Water drips from a moving cover above the side wall of a slurry tank, just outside the wall's sheet, and has to be led back inside. Measure from the top edge of that 1.5 mm stainless sheet on its tank side, outward and upward. The cover's lower edge sweeps the whole length 12 mm up, between 5 and 30 mm out. A guide block passes 36.5 mm out, from 10 mm up, and overhangs to 21.5 mm out from 30 mm up. Nothing may touch either of them. The drip carries stone grit, and there is no other load. Each piece serves half of a wall 2,621 mm long, on both sides of the machine, which makes 480 a year.

The drip has to be caught beyond the cover's edge and then run inward by itself. A folded strip of 1.5 mm 304 does this, and can be welded to the stainless wall.

A 14 mm lap lies on the tank side of the wall, so water leaving the strip falls into the tank and not behind the sheet. From there the strip folds over the wall's edge into a shelf 30 mm long. The fold is 80 degrees, not 90, so the shelf rises outward by 10 degrees and drains inward.

An 8 mm upstand at the far edge stops splashes from going over. Its outer face is 34.1 mm out, which leaves 2.4 mm to the guide block, and the shelf stays about 3.5 mm under the cover. Those gaps are small, so the strip must be welded straight. Each piece is 1,311 mm long, and two meet in the middle of a wall.

CAD program (build123d, mm):

```python
"""Liner flashing. Reaches under the moving cover, and sheds its drip into the tank."""

import math
from build123d import *

THIN, SHEET, THICK, HEAVY = 1.5, 2, 3, 6
BEND_R = {THIN: 2, SHEET: 2, THICK: 4, HEAVY: 8}
FRONT = 60
FLASHING, FLASHING_SLOPE = (14, 30, 8), 10  # lap, shelf and upstand
TANK_REAR = 2680
LINER_L = TANK_REAR + THIN - FRONT


def span(u0, u1, v0, v1):
    return [(u0, v0), (u1, v0), (u1, v1), (u0, v1)]


def outline(corners):
    """A sketch through corners (u, v) or (u, v, radius)."""
    with BuildSketch() as sketch:
        Polygon(*[corner[:2] for corner in corners], align=None)
        for u, v, *radius in corners:
            if radius:
                fillet(sketch.vertices().sort_by_distance((u, v, 0))[0], radius[0])
    return sketch.sketch


def pad(corners, depth, plane=Plane.XY, mode=Mode.ADD):
    extrude(plane * outline(corners), depth, dir=plane.z_dir, mode=mode)


def flange(plane, t, a, b, angle, shape, radius=None):
    """Folds a flange on the left of the edge a to b of a sheet that lies on plane; a positive angle folds up.
    shape is its flat length, or its outline from the middle of the edge. Gives the plane of the flange."""
    radius = radius or BEND_R[t]
    a, b = plane.from_local_coords(a), plane.from_local_coords(b)
    along, middle, half = (b - a).normalized(), (a + b) / 2, (b - a).length / 2
    axis = Axis(middle + plane.z_dir * (t + radius if angle > 0 else -radius), along * math.copysign(1, angle))
    edge = Plane(middle, along, along.cross(plane.z_dir)) * outline(span(-half, half, 0, t))
    revolve(edge, axis, abs(angle))
    turn = Axis((0, 0, 0), along)
    flat = Plane(axis.position + (middle - axis.position).rotate(turn, angle), along, plane.z_dir.rotate(turn, angle))
    pad([(-half, 0), (half, 0), *shape] if isinstance(shape, list) else span(-half, half, 0, shape), t, flat)
    return flat


plane, half = Plane.YZ.offset(-THIN), LINER_L / 4  # two lengths a side
lap, shelf, upstand = FLASHING
with BuildPart() as part:
    pad(span(-half, half, -lap, 0), THIN, plane)
    slope = flange(plane, THIN, (-half, 0), (half, 0), 90 - FLASHING_SLOPE, shelf)
    flange(slope, THIN, (-half, shelf), (half, shelf), FLASHING_SLOPE - 90, upstand)

result = part.part
```
